The tilting head of a rotary evaporator hangs on one level shaft that sticks out of a lift carriage. Datum: the carriage's front face, on the shaft's axis.
- Carriage: 16 mm bore, 28 mm deep. A 6.6 mm hole for an M6 screw comes down into it from above, 14 mm behind the face.
- Head: a slit clamp of 20 mm bore, from 13 to 97 mm forward. It must turn when loose and hold 3.1 N m by friction when tight.
- The clamp's M8 screw crosses the shaft square to it, 72 mm forward, with its axis 12 mm from the shaft's. With the head level, the screw is upright on the right.
- Tilt must end at 0° and at 45°, right side down. The loosened head must not slide off.
- Head and full glass weigh at most 73 N, acting up to 145 mm forward.
- Solvent drips and ethanol wiping.
- 3,000 a year.

Besides carrying the head, the shaft has to limit its tilt and keep it from sliding off. A notch does both, because the clamp screw already passes where the shaft's edge would be.

The screw's near side is 8 mm from the axis, and the shaft's radius is 10 mm. The notch has a flat 5.1 mm from the axis, facing 22.5° below level. Its two edges meet the screw 22.5° either way, which gives 0° and 45°. It is 8.6 mm wide, so the 8 mm screw also locks the head lengthways.

The shaft is turned from stainless steel, as solvent and ethanol reach it. A 16 mm spigot, 26 mm long, enters the carriage bore up to a shoulder, and an M6 cross thread takes the screw from above. That hole is the weakest section: at most 73 N × 159 mm / 175 mm³ = 66 MPa, well below yield. The 20 mm part is 93 mm long and ends 4 mm inside the clamp's bore.

The model, in CadQuery:

```python
"""Tilt shaft, drawn on end: z runs forward from the carriage's front face, y up and x to the right."""

import cadquery as cq
from math import acos, cos, radians

NOSE_DEPTH = 28
AXIS_Y = -145
TILT_MAX = 45
SHAFT_D = 20
SPIGOT_D = 16
SHAFT_END = 52
CLAMP_OFFSET = 12
CLAMP_V = 73

SHAFT_L = -AXIS_Y - SHAFT_END
SHAFT_PROFILE = [
    (SPIGOT_D / 2 - 0.8, -26),
    (SPIGOT_D / 2 - 0.01, -25.2),
    (SPIGOT_D / 2 - 0.01, 0),
    (SHAFT_D / 2 - 0.02, 0),
    (SHAFT_D / 2 - 0.02, SHAFT_L - 1),
    (SHAFT_D / 2 - 1, SHAFT_L),
]
NOTCH_FLAT = SHAFT_D / 2 * cos(acos((CLAMP_OFFSET - 4) / (SHAFT_D / 2 - 0.02)) + radians(TILT_MAX / 2))
NOTCH_Z, NOTCH_W = -AXIS_Y - CLAMP_V, 8.6

shaft = (
    cq.Workplane("XZ")
    .polyline(SHAFT_PROFILE + [(0, SHAFT_L), (0, -26)])
    .close()
    .revolve(360, (0, 0), (0, 1))
)

notch = (
    cq.Workplane("XY")
    .box(10, 30, NOTCH_W)
    .translate((NOTCH_FLAT + 5, 0, NOTCH_Z))
    .rotate((0, 0, 0), (0, 0, 1), -TILT_MAX / 2)
)

cross_hole = cq.Workplane("XZ", origin=(0, 0, -NOSE_DEPTH / 2)).circle(6 / 2).extrude(10, both=True)

result = shaft.cut(notch).cut(cross_hole)
```
